A telescopic mast lifts its sections by 4 mm ropes, and this block sits on top of a post to carry the sheave. The datum is the post's end, 28 mm across flats, with an M10 thread at its centre. The sheave is 54 mm across and 18 mm wide, its axis 47 mm up, its rope plane 12 mm to one side of the post's centre. Its bearing and spacer end 21.95 mm to that side, and its axle is an M12 screw. The rope comes up and goes down 24 mm either side of the axis, with its end fittings already made. On the other side, 12 mm off centre and 24 mm out, the next rope's M6 stud pulls up with 1.0 kN. The sheave load is 2.8 kN downward. When stowed, the next post's block, 48 mm away and 80 mm higher, rests on this one. Dusty, dry air; 1,900 a year.

Base, side wall and roof all have the same section from end to end, and 1,900 a year pays for a die. So the block is extruded in 6063-T6 and sawn to 58 mm. That length gives neighbouring blocks, 48 mm apart, an overlap of 10 mm to rest on, and the height is exactly the 80 mm step.

The base is 12.5 mm thick. The wall is 12 mm thick and starts where the bearing's spacer ends, so the M12 axle screw overhangs by only 10 mm to the rope's plane. The roof stands 1 mm above the sheave and keeps a slack rope in its groove.

The rope arrives with its end fittings on, which no neat hole would pass. Two slots, 9.5 mm wide and open at the block's ends, let it be laid in from the side. There are stud holes on both sides, so the block can be turned round on alternate sections.

The model, in CadQuery:

```python
"""Head block. Carries a sheave on a post's top, anchors the next rope, and is the rest for the next section."""

import cadquery as cq

CLEAR = {3: 3.4, 4: 4.5, 5: 5.5, 6: 6.6, 8: 9, 10: 11}
SIDES = (-1, 1)
NEST = 48
STEP = 80
ROPE_SIDE = 12
ROPE_SLOT = 9.525
SHEAVE_Z = 47
TERMINAL_HOLE = 6.4
HEAD_L, HEAD_TOE, HEAD_BASE, HEAD_WALL, KEEPER, KEEPER_EDGE = 58, 23, 12.5, 12, 5, 9
SHEAVE_BEARING, SHEAVE_SPACER = (12, 32, 15.9), 2  # 3201-2RS, two rows: 5.6 kN static against 2.8 kN on the first stage

HEAD_FACE = ROPE_SIDE + SHEAVE_BEARING[2] / 2 + SHEAVE_SPACER


def head_section():
    """The roof stands 1 mm over the sheave and keeps a slack rope in its groove."""
    back, roof = HEAD_FACE + HEAD_WALL, STEP - KEEPER
    return [(-HEAD_TOE, 0), (back, 0), (back, STEP), (KEEPER_EDGE, STEP), (KEEPER_EDGE, roof), (HEAD_FACE, roof), (HEAD_FACE, HEAD_BASE), (-HEAD_TOE, HEAD_BASE)]


body = (
    cq.Workplane("YZ")
    .polyline(head_section())
    .close()
    .extrude(HEAD_L / 2, both=True)
    .edges("|X")
    .fillet(0.5)
)

# open slots: a made-up rope is laid in from the side
slots = (
    cq.Workplane("XY")
    .pushPoints([(s * (NEST + HEAD_L) / 2, ROPE_SIDE) for s in SIDES])
    .slot2D(HEAD_L + ROPE_SLOT, ROPE_SLOT)
    .extrude(HEAD_BASE)
)

post_hole = cq.Workplane("XY").circle(CLEAR[10] / 2).extrude(HEAD_BASE)
sheave_hole = (
    cq.Workplane("XZ", origin=(0, HEAD_FACE + HEAD_WALL, SHEAVE_Z))
    .circle(12 / 2)
    .extrude(HEAD_WALL)
)
terminal_holes = (
    cq.Workplane("XY")
    .pushPoints([(s * NEST / 2, -ROPE_SIDE) for s in SIDES])
    .circle(TERMINAL_HOLE / 2)
    .extrude(HEAD_BASE)
)

result = body.cut(slots).cut(post_hole).cut(sheave_hole).cut(terminal_holes)
```
